This shaft carries the outer rotor of a small drone motor, which turns at up to 8,000 rpm outdoors. Heights are from the underside of the motor's base.

- Lower ball bearing: bore 4 mm, from 0 to 5. It must locate the rotor.
- Upper ball bearing: bore 4 mm, from 23 to 27. Its inner ring must be free to slide a little, because a wave washer on top presses it down with 4.6 N to preload both bearings.
- The rotor's hub has a 3.97 mm bore from 27.8 to 39.5 and is pressed on. An M2 grub screw at 37.25 secures it.
- The propeller pulls the rotor upward with 13 N. Quick tilting bends the shaft at the upper bearing with about 0.3 N m.
- Under the base there is open room, 7.5 mm across.
- 4,000 a year.

The two bearings ask for different fits on one shaft: 4.004 mm for a press fit below, 3.99 mm for a sliding fit above. Between them the shaft is 5 mm. The lower bearing is pressed up to that shoulder. The upper shoulder stops 0.3 mm short of its bearing, so the washer can move the ring.

Upward pull would draw the shaft out of the lower bearing, so a groove right below it takes a 3.2 mm retaining clip. A neck of 3.4 mm receives the grub screw, and any burr it raises stays below the hub's bore.

The shaft is turned from 420 stainless, hardened, then ground on its seats. Reliefs of 3.7 mm beside both shoulders let the wheel run out. The upper one is the weakest place that takes the full bending: 0.3 N m on 5 mm³ gives 60 MPa, far below what the hardened steel bears.

The part in CadQuery (millimetres):

```python
"""Motor shaft. The lower bearing is pressed up to its shoulder, and the clip behind it takes the thrust; the upper bearing floats clear of the other shoulder."""

import cadquery as cq

STEM_TOP = 27
B624 = (4, 6.9, 13, 5)
B684 = (4, 5.6, 9, 4)
BELL_TOP = 35
BOSS_TOP = 39.5
SHAFT_SEAT_D, SHAFT_D = B624[0] + 0.004, B684[0] - 0.01  # 4 k5 in the lower bearing, which locates; 4 g6 in the upper one, which floats
SHOULDER_D, FLOAT, RELIEF = 5, 0.3, (3.7, 0.9)  # the shaft between its bearings, the room under the upper one, and the grinding reliefs
SHAFT_Z = (-2, BOSS_TOP)
CLIP_GROOVE = (3.2, 0.65)
GRUB_Z = (BELL_TOP + BOSS_TOP) / 2
NECK = (3.4, 2.2)
LEAD_IN = 0.3


def half_section(*points):
    """A turned outline, as (radius, z) points."""
    return cq.Workplane("XZ").polyline(points).close()


UPPER_BEARING_Z = STEM_TOP - B684[3]
SHOULDERS = (B624[3], UPPER_BEARING_Z - FLOAT)
SHAFT_GROOVES = [(CLIP_GROOVE[0], -CLIP_GROOVE[1], 0), (RELIEF[0], SHOULDERS[0] - RELIEF[1], SHOULDERS[0]),
                 (RELIEF[0], SHOULDERS[1], SHOULDERS[1] + RELIEF[1]), (NECK[0], GRUB_Z - NECK[1] / 2, GRUB_Z + NECK[1] / 2)]  # diameter, from, to

seat, middle, r, (low, high) = SHAFT_SEAT_D / 2, SHOULDER_D / 2, SHAFT_D / 2, SHAFT_Z
shaft = half_section(
    (0, low), (seat - LEAD_IN, low), (seat, low + LEAD_IN), (seat, SHOULDERS[0]), (middle, SHOULDERS[0]), (middle, SHOULDERS[1]), (r, SHOULDERS[1]),
    (r, high - LEAD_IN), (r - LEAD_IN, high), (0, high),
).revolve(360, (0, 0, 0), (0, 1, 0))
for d, start, end in SHAFT_GROOVES:
    groove = half_section((d / 2, start), (SHOULDER_D, start), (SHOULDER_D, end), (d / 2, end))
    shaft = shaft.cut(groove.revolve(360, (0, 0, 0), (0, 1, 0)))

result = shaft
```
